Five wires must climb the inside of a motor's drum while the rotor spins beside them. This part keeps them apart. Heights are from the drum's floor, radii from the motor's axis.

- The rotor is 34.15 mm in radius, and its open edge is 4.1 mm above the floor. Keep at least 0.5 mm away.
- The drum's wall leans from 37.0 mm radius at the floor to 37.85 mm at 25.2 mm. The floor's corner has a 0.8 mm radius.
- Ribs on both sides leave 18 mm of width at 36.5 mm radius.
- Wires: three of 1.2 mm and two of 0.5 mm, side by side within 14 mm. They come along the floor, under the rotor's edge.
- A plug that turns the wires inward rests on this part at 20.2 mm.
- The part is glued to the drum. It gets about as hot as the case, 100 °C, beside live windings.
- 10,000 a year.

Rotor and drum leave 2.9 to 3.5 mm, and the thickest wire needs 1.2 mm of it. So the guard is one curved wall of 0.8 mm, from 34.8 to 35.6 mm radius. It clears the rotor by 0.65 mm and leaves the wires about 1.5 to 2 mm.

Two legs, 1.1 mm wide, join the wall to the drum and make a channel 14.6 mm wide inside. The whole is 16.8 mm wide, so it fits between the ribs. The legs' backs follow the drum's lean with 0.05 mm for glue, and their feet are bevelled to clear the floor's corner.

The legs stand on the floor, but the wall starts 4.2 mm up. The wires enter through that opening, under the rotor's edge. All ends at 20.2 mm, as a seat for the plug.

I mould it in PBT-GF30 V0, which insulates, stays stiff when hot and resists flame. The mould parts in the curved wall, and the gate is in a leg's side, where nothing bears.

The model, in CadQuery:

```python
"""Lead guide. A channel that is bonded to the drum over the leads; it stands on its two legs and carries their plug.
Z is the motor's axis, and the drum's floor is at z = 1.8, so heights from the floor are 1.8 less than z."""

import math
import cadquery as cq

CAST_R = 0.8  # inside corners of the die castings
CASE_D, DRUM_L, DRUM_WALL, FRONT_WALL = 78.5, 27, 1.4, 1.8
ROOM_DRAFT = 1.9
BOND = 0.05
SPIGOT_L = 2.7
LEAD_R = 36.2
LEAD_D = 1.2
LEAD_BEND = 3.7
GUARD_W = 16.8
GUARD_T = 0.8
GUARD_SIDE = 1.1
GUIDE_Z = 6
GUARD_R, GUARD_Z = LEAD_R - LEAD_D / 2 - GUARD_T, DRUM_L - SPIGOT_L  # this wall's face toward the rotor, and that of the plug above it
LEAD_Z = GUARD_Z + GUARD_T + LEAD_D / 2
ELBOW_Z = LEAD_Z - LEAD_BEND
OUTWARD = (False, True, False)


def tan(degrees):
    return math.tan(math.radians(degrees))


def half_section(points):
    """A half section through (diameter, z) corners, to revolve about the axis."""
    return cq.Workplane("YZ").polyline([(d / 2, z) for d, z in points]).close()


drum = lambda z: CASE_D - 2 * (DRUM_WALL + BOND + (DRUM_L - z) * tan(ROOM_DRAFT))
foot = FRONT_WALL + CAST_R

legs = (
    half_section([(2 * GUARD_R, FRONT_WALL), (drum(foot) - 2 * CAST_R, FRONT_WALL), (drum(foot), foot),
                  (drum(ELBOW_Z), ELBOW_Z), (2 * GUARD_R, ELBOW_Z)])
    .revolve(360, (0, 0, 0), (0, 1, 0))
    .cut(cq.Workplane("XY").box(CASE_D, GUARD_W - 2 * GUARD_SIDE, DRUM_L, centered=OUTWARD))
)
wall = (
    half_section([(2 * GUARD_R, GUIDE_Z), (2 * (GUARD_R + GUARD_T), GUIDE_Z),
                  (2 * (GUARD_R + GUARD_T), ELBOW_Z), (2 * GUARD_R, ELBOW_Z)])
    .revolve(360, (0, 0, 0), (0, 1, 0))
)
guide = legs.union(wall).intersect(cq.Workplane("XY").box(CASE_D, GUARD_W, DRUM_L, centered=OUTWARD))

result = guide
```
